Each robot has three identical cross shafts in its wrist, so we need 3,000 a year. Each takes its turning from a bevel gear and hands it to a toothed belt, or the other way round. Distances start at the bevel cone's apex.

- Bevel gear: 20 mm bore, keyway for a 6 mm key, from 22 to 54. Its thrust points away from the apex.
- Two 6004 bearings (20 × 42 × 12) at 54 to 66 and 98 to 110, with a spacer between.
- Shaft seal 25 × 40 × 7, at 113 to 120. Oil is on the bevel's side; the belt must stay dry.
- Belt pulley: 20 mm bore, same key, from 125 to 155.

Other shafts cross at the apex, so keep out of the first 16 mm. A cover closes the space at 160. Peak torque is 20 N m, top speed 5,700 rpm. The belt's runs then pull about 700 N together.

Everything on this shaft has a 20 mm bore except the seal. So I turn a plain 20 mm shaft with one 25 mm collar, from 110 to 125. The collar is the seal's track, the stop for the bearings on one side and the stop for the pulley on the other.

A circlip at each end closes the two stacks. The bevel's thrust goes from its hub straight into the bearing, so it never loads the circlip.

The gear's teeth pull with about 750 N on an arm of 33 mm from the first bearing's middle. This bends the shaft to 750 × 33 / 785 = 32 MPa, and the radial and axial parts add little. The belt side gives 700 × 36 / 785 = 32 MPa. Tempered 42CrMo4 leaves ample margin for reversing loads.

Both key seats are 20 mm long and lie on the same side. The bearing seats and the collar are ground. The ends stop at 18.5 and 158.5, inside the room given.

The seal asks two things of the collar. Tempered 42CrMo4 has only about 32 HRC, and at 5,700 rpm the seal's lip rubs at π × 0.025 × 5,700 / 60 = 7.5 m/s, which calls for 55 HRC. So the collar is induction-hardened to 55 HRC before it is ground. The seal also goes on from the belt's side, with a free lip of about 23 mm. A 0.5 mm chamfer at 125 would start at 24 mm, and its edge could cut the lip. So that end has a smooth lead-in from 22.5 to 25 mm across, 3.5 mm long. It reaches full size at 121.5, clear of the seal, and leaves the pulley a shoulder 1.25 mm high.

The part in FreeCAD (millimetres):

```python
"""Bevel shaft."""

import FreeCAD as App
import Part
from FreeCAD import Vector

CLIP = {20: (19, 1.2, 1.3)}  # DIN 471 groove, ring, groove width
KEY = {20: (6, 20, 3.5)}  # DIN 6885 by shaft: width, length, depth of the seat
EDGE = 0.5
BEVEL_FRONT = 22
BEVEL_BACK = 54
PULLEY_AT = 125
PULLEY_LONG = 30
COLLAR_AT = 110
COLLAR_D = 25  # induction-hardened to 55 HRC, then ground: the seal's track
LEAD_D = 22.5  # a smooth cone at the collar's pulley end leads the seal's lip on
LEAD_LONG = 3.5


def spun(profile):
    """A solid of revolution from (radius, height) corners, about the Z axis."""
    points = [Vector(r, 0, z) for r, z in profile]
    face = Part.Face(Part.makePolygon(points + points[:1]))
    return face.revolve(Vector(0, 0, 0), Vector(0, 0, 1), 360)


def groove(shaft, z, way):
    """The circlip groove that holds a hub's face at z; it lies toward way from there."""
    d, _, width = CLIP[shaft]
    base = Vector(0, 0, z if way > 0 else z - width)
    return Part.makeCylinder(d / 2 + 4, width, base).cut(Part.makeCylinder(d / 2, width, base))


BEVEL_END = BEVEL_FRONT - 3.5
PULLEY_END = PULLEY_AT + PULLEY_LONG + 3.5
BEVEL_SHAFT = [
    (0, BEVEL_END),
    (20 / 2 - EDGE, BEVEL_END),
    (20 / 2, BEVEL_END + EDGE),
    (20 / 2, COLLAR_AT),
    (COLLAR_D / 2 - EDGE, COLLAR_AT),
    (COLLAR_D / 2, COLLAR_AT + EDGE),
    (COLLAR_D / 2, PULLEY_AT - LEAD_LONG),
    (LEAD_D / 2, PULLEY_AT),
    (20 / 2, PULLEY_AT),
    (20 / 2, PULLEY_END - EDGE),
    (20 / 2 - EDGE, PULLEY_END),
    (0, PULLEY_END),
]
BEVEL_KEY, PULLEY_KEY = BEVEL_BACK - 12, PULLEY_AT + PULLEY_LONG / 2


def make_key(shaft, z):
    """A key on the floor of its seat; the key lies along the shaft, on its +X side."""
    width, length, depth = KEY[shaft]
    x = shaft / 2 - depth
    r = width / 2
    low, high = z - length / 2, z + length / 2
    a, b = Vector(x, -r, low + r), Vector(x, -r, high - r)
    c, d = Vector(x, r, high - r), Vector(x, r, low + r)
    slot = Part.Wire([
        Part.LineSegment(a, b).toShape(),
        Part.Arc(b, Vector(x, 0, high), c).toShape(),
        Part.LineSegment(c, d).toShape(),
        Part.Arc(d, Vector(x, 0, low), a).toShape(),
    ])
    return Part.Face(slot).extrude(Vector(width, 0, 0))


result = spun(BEVEL_SHAFT)
for tool in (
    groove(20, BEVEL_FRONT, -1),
    groove(20, PULLEY_AT + PULLEY_LONG, 1),
    make_key(20, BEVEL_KEY),
    make_key(20, PULLEY_KEY),
):
    result = result.cut(tool)

Part.show(result)
```
